Job: hold a sheet gripper's main plate away from a robot's tool adapter. The datum is the adapter's front face and its centre.

- The adapter, 100 mm across, has M6 threads at (±28, ±28) mm.
- The gripper's plate is 6 mm thick and has 6.6 mm holes at the same places.
- Hose elbows reach 34 mm behind the plate and need free space behind them, so the plate's back must be at least 50 mm from the adapter.
- A knock on the gripper brings a bending moment of 46 N m.
- Every gram counts against the robot's payload.
- 1,000 a year, used indoors.

At 60 mm long, the block leaves 26 mm behind the hose elbows. It is sawn from 80 mm square bar of 6061, whose flat sides need no cut, then faced, drilled and milled to a 4 mm radius at its corners. Four 6.6 mm holes run its full length, so one set of long M6 screws clamps plate, block and adapter together.

A solid block would weigh 1.0 kg. A round pocket, 64 mm across and 54 mm deep, brings that to about 0.54 kg. It opens toward the plate and leaves a 6 mm floor against the adapter. The side walls are 8 mm at their thinnest, and 4.3 mm remain between pocket and screw holes. Strength is no issue: 46 N m on this hollow square makes about 1 MPa. The block is anodised.

CAD program (FreeCAD, mm):

```python
"""Tool block."""

import FreeCAD as App
import Part
from FreeCAD import Vector

CLEARANCE = {2.5: 2.9, 3: 3.4, 4: 4.5, 5: 5.5, 6: 6.6, 12: 13.5}
BLOCK_SCREWS = 56
BLOCK, BLOCK_LENGTH, BLOCK_R, BLOCK_POCKET = 80, 60, 4, (64, 54)


def corners(w, h):
    return [(i * w / 2, j * h / 2) for i, j in ((1, 1), (-1, 1), (-1, -1), (1, -1))]


def holes(shape, top, spots, d, depth):
    return shape.cut([Part.makeCylinder(d / 2, depth, Vector(x, y, top - depth)) for x, y in spots])


BLOCK_SPOTS = corners(BLOCK_SCREWS, BLOCK_SCREWS)

block = Part.makeBox(BLOCK, BLOCK, BLOCK_LENGTH, Vector(-BLOCK / 2, -BLOCK / 2, 0))
block = block.makeFillet(BLOCK_R, [e for e in block.Edges if e.BoundBox.ZLength > BLOCK_LENGTH / 2])
block = holes(block, BLOCK_LENGTH, [(0, 0)], *BLOCK_POCKET)
block = holes(block, BLOCK_LENGTH, BLOCK_SPOTS, CLEARANCE[6], BLOCK_LENGTH)

result = block
Part.show(result)
```
